Middle housing of a hobby servo, holding motor and sensor below and gears above. Datum: x from mid-length toward the motor end, z from the servo's bottom.
- Seams: cover at z 2, 40.58 x 19.98; top housing at z 23.8, 40.2 x 19.6 outside, 38.2 x 17.6 inside.
- Four 2 mm screws pass on 35.2 x 14.6.
- Board and cover sleeves, 38.74 x 18.14, reach z 2.9.
- Motor, x 10.4: can 17.1 x 18, face z 21, boss 4.5 x 1, M2 holes at y ±5.5, index hole 1.6 at x 15.9; pinion 3.5, top z 23.55.
- Potentiometer, x -10: 13 x 5, face z 21, 3 mm shaft upward, 2 mm key toward +x; clamp screws x -4.05, y ±5.7.
- Output bush, bore 5, from z 24.2; 47 N sideways.
- Gear pins, 1.5: x 1.4 from z 21.8; x 10.4 from z 25.2.
- First gear: 15.6, z 22.25, dish 5 x 0.95. Second: z 24.8, dish 3.8 x 1.8.
- Grommet neck 5.6 x 3.4, -x end, z 2.5.
- 300,000 yearly.

Every axis meets in this piece, so one moulding holds them all; glass-filled PBT keeps their distances as air humidity changes. A 1 mm deck at z 21 separates the two rooms.

The output bush runs on a hollow stub, 4.95 mm outside, and the sensor's shaft passes through its 3.4 mm bore. At 47 N, half-way up the 2.3 mm stub, its root sees about 6 MPa.

The second gear's pin must stand right above the motor pinion. A hood with a 0.8 mm roof carries it, open on the side where the first wheel meshes. The motor's boss sits in a pilot with 0.025 mm of play a side, held within 0.05 mm of its place from the first pin, because fine teeth mesh there. A peg enters the index hole, so the motor fits only one way round.

The core forms the bay and reaches through the deck for stub and hood, so a plain two-plate mould will do. Lips 0.7 mm high locate the top housing.

CAD program (build123d, mm):

```python
"""Middle case."""

from math import radians, tan
from build123d import *

CASE_L, CASE_W, CASE_R = 40.2, 19.6, 0.8  # at the upper seam; draft widens it toward the bottom
DRAFT = 0.5
LOWER_SEAM, UPPER_SEAM = 2, 23.8
FLARE = (UPPER_SEAM - LOWER_SEAM) * tan(radians(DRAFT))
FOOT_L, FOOT_W, FOOT_R = CASE_L + 2 * FLARE, CASE_W + 2 * FLARE, CASE_R + FLARE
EDGE_R = 0.5
WALL, THIN_WALL = 1, 0.8
FIT, SNUG, CLOSE = 0.08, 0.05, 0.025  # play a side: between mouldings, round what is centred, and where a mesh depends on it
BOARD_Z = 2.1
BOARD_T = 0.8
REBATE_Z = BOARD_Z + BOARD_T
REBATE_L, REBATE_W = 38.9, 18.3  # takes the board and the bottom case's corner sleeves
BAY_L, BAY_W = 38.45, 17.65  # motor and amplifier bay at its mouth
DECK_Z, DECK_T = 21, 1
DECK_TOP = DECK_Z + DECK_T
ROOM_L, ROOM_W = CASE_L - 2 * WALL, CASE_W - 2 * WALL
LIP_H, LIP_END, LIP_SIDE, LIP_X = 0.7, 9, 9, (-9.5, 10)
WEB_X, WEB_H = 1.1, 6  # cross wall beside the motor
LEAD_IN = 0.3
SMALL_LEAD_IN = 0.2
INSIDE_R = 0.3
SCREW_GRID = (35.2, 14.6)
SCREW_D = 2
SCREW_PITCH = 0.6
SCREW_CLEAR = 2.2
SCREW_PILOT = 1.7
POST_R = (1.45, 1.95, 1.75)  # round the screws in bay, gear floor and upper case
STAGES = [(0.3, 9, 51, 0.4), (0.3, 10, 50, 0.4), (0.5, 8, 28, 0.3), (0.6, 11, 27, 0.25)]  # 243 to 1 in all
CENTRES = [module * (pinion + wheel) / 2 for module, pinion, wheel, _ in STAGES]
OUTPUT_X = -10
CENTRE_X = OUTPUT_X + CENTRES[3]
MOTOR_X = CENTRE_X + CENTRES[0]  # the second shaft stands above the motor
FIRST_Z = 22.25
FIRST_DISH = (5, 0.95)
SECOND_Z = 24.8
SECOND_DISH = (3.8, 1.8)
PIN_SEAT = 1.52
PIN_BOSS = 3.2
PIN_LEAD_IN = 0.1
CENTRE_PIN_Z = 21.8
SECOND_PIN_Z = 25.2
HOOD_Z, HOOD_D = 23.75, 6.4  # roof over the motor pinion
FIRST_SWEEP, FIRST_SLIDE = 8.1, 0.7  # the first gear drops in beside the hood and slides under it
LOWER_BUSH, LOWER_BUSH_Z = (5, 8, 2.5), 24.2
PEDESTAL_D, STUB_D, STUB_BORE, STUB_H = 7.4, LOWER_BUSH[0] - 2 * CLOSE, 3.4, 2.3  # carries the lower bush
POT_D, POT_H, POT_SEAT_H = 13, 5, 3.6
POT_KEY_W = 2
POT_SCREW = (5.95, 5.7)
POT_BOSS_D, POT_PROUD, POT_PILOT_Z = 4.1, 0.05, 21.2
MOTOR_BOSS = (4.5, 1)
MOTOR_SCREW_SPAN = 11
MOTOR_PEG_X, MOTOR_PEG_D, MOTOR_PEG_H = 5.5, 1.5, 1.3  # enters the can's one index hole, so that the plus tag lies on +y
LEAD_Z = 2.5
GROMMET_NOTCH = (5.6, 3)
GROMMET_NECK_L = (FOOT_L - BAY_L) / 2 + FIT
ON_BASE = (Align.CENTER, Align.CENTER, Align.MIN)
HANGING = (Align.CENTER, Align.CENTER, Align.MAX)
CORNERS = [(sx, sy) for sx in (-1, 1) for sy in (-1, 1)]
SCREWS = [(sx * SCREW_GRID[0] / 2, sy * SCREW_GRID[1] / 2) for sx, sy in CORNERS]
MOTOR_SCREWS = [(MOTOR_X, side * MOTOR_SCREW_SPAN / 2) for side in (-1, 1)]
POT_SCREWS = [(OUTPUT_X + POT_SCREW[0], side * POT_SCREW[1]) for side in (-1, 1)]


def level(z):
    return Plane.XY.offset(z)


def corner_blocks(radius, z):
    """Four blocks that reach from a radius inside each case screw out past the corner."""
    size = 8
    with BuildSketch(level(z)) as blocks:
        with GridLocations(SCREW_GRID[0] + size - 2 * radius, SCREW_GRID[1] + size - 2 * radius, 2, 2):
            RectangleRounded(size, size, radius)
    return blocks.sketch


def room_outline(length, width, post, z):
    """The inside of the case between its four corner posts."""
    posts = corner_blocks(post, 0)
    with BuildSketch(level(z)) as room:
        Rectangle(length, width)
        add(posts, mode=Mode.SUBTRACT)
    return room.sketch


def drafted(outline, height):
    """A level outline extruded up or down, narrowing by the mould's draft."""
    with BuildPart() as prism:
        extrude(outline, height)
        sides = prism.faces().filter_by(lambda f: abs(f.normal_at().Z) < 0.5)
        draft(sides, Plane(outline.center(), z_dir=(0, 0, height)), DRAFT)
    return prism.part


def pilot_hole(depth):
    """The drafted core hole for a thread-forming screw, up from z = 0, with a lead-in one pitch deep."""
    with BuildPart() as hole:
        Cone(SCREW_PILOT / 2, SCREW_PILOT / 2 - depth * tan(radians(DRAFT)), depth, align=ON_BASE)
        Cone(SCREW_D / 2 + SNUG, SCREW_PILOT / 2 - SNUG, SCREW_PITCH, align=ON_BASE)
    return hole.part


def rim(part, diameter, z, x=0):
    """The circular edges of that diameter at that height."""
    circles = part.edges().filter_by(GeomType.CIRCLE)
    return circles.filter_by(lambda e: abs(2 * e.radius - diameter) < 0.01 and (e.arc_center - Vector(x, 0, z)).length < 0.01)


with BuildPart() as case:
    with BuildSketch(level(LOWER_SEAM)):
        RectangleRounded(FOOT_L, FOOT_W, FOOT_R)
    extrude(amount=UPPER_SEAM - LOWER_SEAM, taper=DRAFT)

    # Bay for motor and amplifier; the screws run in open channels in the corner posts
    bay_h = DECK_Z - REBATE_Z
    with BuildSketch(level(LOWER_SEAM)):
        RectangleRounded(REBATE_L, REBATE_W, EDGE_R)
    extrude(amount=REBATE_Z - LOWER_SEAM, mode=Mode.SUBTRACT)
    chamfer(case.faces().sort_by(Axis.Z)[0].inner_wires()[0].edges(), SMALL_LEAD_IN)
    with BuildPart(mode=Mode.SUBTRACT) as bay:
        add(drafted(room_outline(BAY_L, BAY_W, POST_R[0], REBATE_Z), bay_h))
        fillet(bay.edges().group_by(Axis.Z)[-1], INSIDE_R)
    with BuildSketch(level(REBATE_Z)):
        for (x, y), (sx, sy) in zip(SCREWS, CORNERS):
            SlotCenterPoint((x - sx, y - sy), (x, y), SCREW_CLEAR + 2 * bay_h * tan(radians(DRAFT)))
    extrude(amount=bay_h, taper=DRAFT, mode=Mode.SUBTRACT)
    with Locations(*[(x, y, DECK_Z) for x, y in SCREWS]):
        Cylinder(SCREW_CLEAR / 2, UPPER_SEAM - DECK_Z, align=ON_BASE, mode=Mode.SUBTRACT)
    with Locations((-FOOT_L / 2, 0, LEAD_Z)):
        Box(2 * GROMMET_NECK_L, *GROMMET_NOTCH, mode=Mode.SUBTRACT)

    # Under the deck: cross wall, and the potentiometer's keyed seat with the bosses for its clamp screws
    with BuildSketch(level(DECK_Z)):
        with Locations((WEB_X, 0)):
            Rectangle(WALL, BAY_W + WALL / 2)
    extrude(amount=-WEB_H, taper=DRAFT)
    seat_r, boss_z = POT_D / 2 + CLOSE, DECK_Z - POT_H + POT_PROUD
    with BuildSketch(level(DECK_Z)):
        with Locations((OUTPUT_X, 0)):
            Circle(POT_D / 2 + WALL)
    extrude(amount=-POT_SEAT_H, taper=DRAFT)
    with Locations((OUTPUT_X, 0, DECK_Z - POT_SEAT_H)):
        Cone(seat_r + LEAD_IN, seat_r - SNUG, LEAD_IN + SNUG, align=ON_BASE, mode=Mode.SUBTRACT)
    with BuildSketch(level(DECK_Z)):
        with Locations(*POT_SCREWS):
            Circle(POT_BOSS_D / 2)
    extrude(amount=boss_z - DECK_Z, taper=DRAFT)
    with Locations((OUTPUT_X, 0, DECK_Z)):
        Cone(seat_r + POT_H * tan(radians(DRAFT)), seat_r, POT_H, align=HANGING, mode=Mode.SUBTRACT)
    hole = pilot_hole(POT_PILOT_Z - boss_z)
    with Locations(*[(x, y, boss_z) for x, y in POT_SCREWS]):
        add(hole, mode=Mode.SUBTRACT)
    with Locations((OUTPUT_X + POT_D / 2, 0, DECK_Z)):
        Box(3 * WALL, POT_KEY_W + 2 * CLOSE, POT_SEAT_H, align=HANGING, mode=Mode.SUBTRACT)

    # Gear floor, with lips that locate the upper case
    inside_l, inside_w = ROOM_L - 2 * CLOSE, ROOM_W - 2 * CLOSE
    extrude(room_outline(inside_l, inside_w, POST_R[1], DECK_TOP), UPPER_SEAM - DECK_TOP, mode=Mode.SUBTRACT)
    with BuildSketch(level(DECK_TOP)):
        with GridLocations(inside_l - WALL, 0, 2, 1):
            Rectangle(WALL, LIP_END)
        with Locations(*[(x, side * (inside_w - WALL) / 2) for x in LIP_X for side in (-1, 1)]):
            Rectangle(LIP_SIDE, WALL)
    extrude(amount=UPPER_SEAM + LIP_H - DECK_TOP)
    lips = case.edges().group_by(Axis.Z)[-1]
    chamfer(lips.filter_by(lambda e: abs(e.center().X) > inside_l / 2 - 0.01 or abs(e.center().Y) > inside_w / 2 - 0.01), SMALL_LEAD_IN)

    # Pedestal under the lower bush and hood over the motor pinion, both cut back for the first wheel
    with BuildSketch(level(DECK_TOP)):
        with Locations((OUTPUT_X, 0)):
            Circle(PEDESTAL_D / 2)
        with Locations((CENTRE_X - FIRST_SLIDE, 0)):
            Circle(FIRST_SWEEP, mode=Mode.SUBTRACT)
    extrude(amount=LOWER_BUSH_Z - DECK_TOP, taper=DRAFT)
    with BuildSketch(level(DECK_TOP)):
        with Locations((MOTOR_X, 0)):
            Circle(HOOD_D / 2)
        with Locations((CENTRE_X, 0)):
            Circle(FIRST_SWEEP + FIT, mode=Mode.SUBTRACT)
    extrude(amount=HOOD_Z + THIN_WALL - DECK_TOP, taper=DRAFT)
    with Locations((OUTPUT_X, 0, LOWER_BUSH_Z)):
        Cylinder(STUB_D / 2, STUB_H, align=ON_BASE)
    chamfer(rim(case, STUB_D, LOWER_BUSH_Z + STUB_H, OUTPUT_X), SMALL_LEAD_IN)
    with BuildSketch(level(DECK_Z)):
        with Locations((OUTPUT_X, 0)):
            Circle(STUB_BORE / 2)
    extrude(amount=LOWER_BUSH_Z + STUB_H - DECK_Z, taper=DRAFT, mode=Mode.SUBTRACT)

    # Motor pilot, screw holes and index peg
    with BuildSketch(level(DECK_Z)):
        with Locations((MOTOR_X, 0)):
            Circle(MOTOR_BOSS[0] / 2 + CLOSE)
    extrude(amount=HOOD_Z - DECK_Z, taper=DRAFT, mode=Mode.SUBTRACT)
    with Locations((MOTOR_X, 0, DECK_Z)):
        Cone(MOTOR_BOSS[0] / 2 + LEAD_IN, MOTOR_BOSS[0] / 2, LEAD_IN, align=ON_BASE, mode=Mode.SUBTRACT)
    with Locations(*[(x, y, DECK_Z) for x, y in MOTOR_SCREWS]):
        Cylinder(SCREW_CLEAR / 2, DECK_T, align=ON_BASE, mode=Mode.SUBTRACT)
    with Locations((MOTOR_X + MOTOR_PEG_X, 0, DECK_Z)):
        Cylinder(MOTOR_PEG_D / 2, MOTOR_PEG_H, align=HANGING)
    chamfer(rim(case, MOTOR_PEG_D, DECK_Z - MOTOR_PEG_H, MOTOR_X + MOTOR_PEG_X), LEAD_IN)

    # Bosses that seat the two shafts and carry the first and second gears
    for x, foot, top, seat in (
        (CENTRE_X, DECK_TOP, FIRST_Z + FIRST_DISH[1], CENTRE_PIN_Z),
        (MOTOR_X, HOOD_Z, SECOND_Z + SECOND_DISH[1], SECOND_PIN_Z),
    ):
        with Locations((x, 0, top)):
            Cylinder(PIN_BOSS / 2, top - foot, align=HANGING)
            Cylinder(PIN_SEAT / 2, top - seat, align=HANGING, mode=Mode.SUBTRACT)
        chamfer(rim(case, PIN_SEAT, top, x), PIN_LEAD_IN)
    fillet(rim(case, PIN_BOSS, DECK_TOP, CENTRE_X), SMALL_LEAD_IN)

result = case.part
```
